This part closes the front of a robot's wrist and holds the last drive in it. Datum: the front rim of the drive's adapter, z outward. The wrist's bore is Ø84 and its end face, Ø91 outside, lies at z 9.5. Within, the reducer's fixed housing is Ø70 up to z 11.5, with screw heads on it that reach z 14.5 and Ø69.5, and its turning output Ø52 up to z 21.5. There the tool flange begins: a Ø52 journal, then a Ø91 disc from z 30, turning freely. A 52 × 62 × 5 shaft seal must run on the journal. Four M3 threads wait in the wrist behind the adapter, on Ø77.5 at 45°; the adapter has to be clamped hard against its ledge. Peak torque is 23 N m, tilting moment 16 N m. The fitter also needs a zero mark for a 5 mm pin at the rim, to meet the flange's own slot at 0°, whose floor is 42.5 mm from the axis. Dust and drips outside. 1,500 per year.

The ring must press on the adapter and never on the wrist's own face. I let its collar stop 0.3 mm short of that face, so all the screw force reaches the adapter.

It is turned from 6061 bar, as seal seat and spigot have to share an axis, then tumbled, and painted only on its front and the outside of its collar. Spigot, clamping face, seal seat, screw seats and zero slot are masked: 0.05 mm of paint would make the spigot 84.06 mm, too big for its bore. The spigot is 83.96 mm across in the 84 mm bore. Inside, 71 mm clears the reducer's housing and 56 mm its turning output, and a 62 mm seat, 5 mm deep, takes the seal at the front. The ring ends at z 29.5, half a millimetre from the tool flange.

The M3 heads are sunk 3.5 mm, out of the flange's way. Four screws at 2 kN with a friction of 0.15 hold 47 N m on their circle, twice the peak torque. The tilting moment adds 2 × 16/(4 × 0.039) = 205 N to the worst one. A 5 mm slot in the rim takes the zero pin.

The part in CadQuery (millimetres):

```python
"""Nose ring. Here z starts at the axis on which the wrist tilts: the adapter's front rim, the brief's z 0, is at z 80.5."""

import cadquery as cq

LEAD_IN = 0.5
PLAY = 0.04
CLEAR = {3: 3.4}
ZERO_WIDE, ZERO_LONG, ZERO_CORNER = 5, 6, 2.1  # a 5 mm pin drops into the two slots across a joint at its zero
ZERO_FLOOR = {"J6": 42.5}  # from the axis
REGISTER = 2.5
GEAR_14_D, GEAR_14_OUT_D, GEAR_14_OUT_Z = 70, 52, 24
NOSE_D, NOSE_END, NOSE_BORE, NOSE_PCD, RING_SEAM, RING_END = 91, 90, 84, 77.5, 102, 110
J6_LEDGE, J6_ADAPTER = 69, 9
SEALS = {"Flange": (52, 62, 5)}

J6_SEAT = J6_LEDGE + J6_ADAPTER
J6_OUT = J6_SEAT + GEAR_14_OUT_Z
SEAL_SEAT = RING_END - SEALS["Flange"][2]
RING_SCREW_SEAT = RING_END - 3.5

ring_start = J6_SEAT + REGISTER
shoulder = NOSE_END + 0.3
gear_top = J6_OUT - 4

spigot_r = (NOSE_BORE - PLAY) / 2
nose_r = NOSE_D / 2
groove_r = (NOSE_D - 1.2) / 2
gear_r = (GEAR_14_D + 1) / 2
out_r = (GEAR_14_OUT_D + 4) / 2
seal_r = SEALS["Flange"][1] / 2

outside = [
    (spigot_r - LEAD_IN, ring_start),
    (spigot_r, ring_start + LEAD_IN),
    (spigot_r, shoulder),
    (nose_r - LEAD_IN, shoulder),
    (nose_r, shoulder + LEAD_IN),
    (nose_r, RING_SEAM - 1),
    (groove_r, RING_SEAM - 1),
    (groove_r, RING_SEAM),
    (nose_r, RING_SEAM),
    (nose_r, RING_END - LEAD_IN),
    (nose_r - LEAD_IN, RING_END),
]
inside = [
    (seal_r + LEAD_IN, RING_END),
    (seal_r, RING_END - LEAD_IN),
    (seal_r, SEAL_SEAT),
    (out_r + LEAD_IN, SEAL_SEAT),
    (out_r, SEAL_SEAT - LEAD_IN),
    (out_r, gear_top + LEAD_IN),
    (out_r + LEAD_IN, gear_top),
    (gear_r, gear_top),
    (gear_r, ring_start + LEAD_IN),
    (gear_r + LEAD_IN, ring_start),
]

# J6 zero slot, open to the rim
zero_slot = (
    cq.Workplane("XY", origin=(ZERO_FLOOR["J6"], 0, RING_END - ZERO_LONG))
    .box(7, ZERO_WIDE, ZERO_LONG, centered=(False, True, False))
    .edges("|Z")
    .fillet(ZERO_CORNER)
)

result = (
    cq.Workplane("XZ")
    .polyline(outside + inside)
    .close()
    .revolve(360, (0, 0, 0), (0, 1, 0))
    # screws and their heads
    .copyWorkplane(cq.Workplane("XY", origin=(0, 0, RING_END)))
    .polarArray(NOSE_PCD / 2, 45, 360, 4)
    .cboreHole(CLEAR[3], 6.5, RING_END - RING_SCREW_SEAT)
    .cut(zero_slot)
)
```
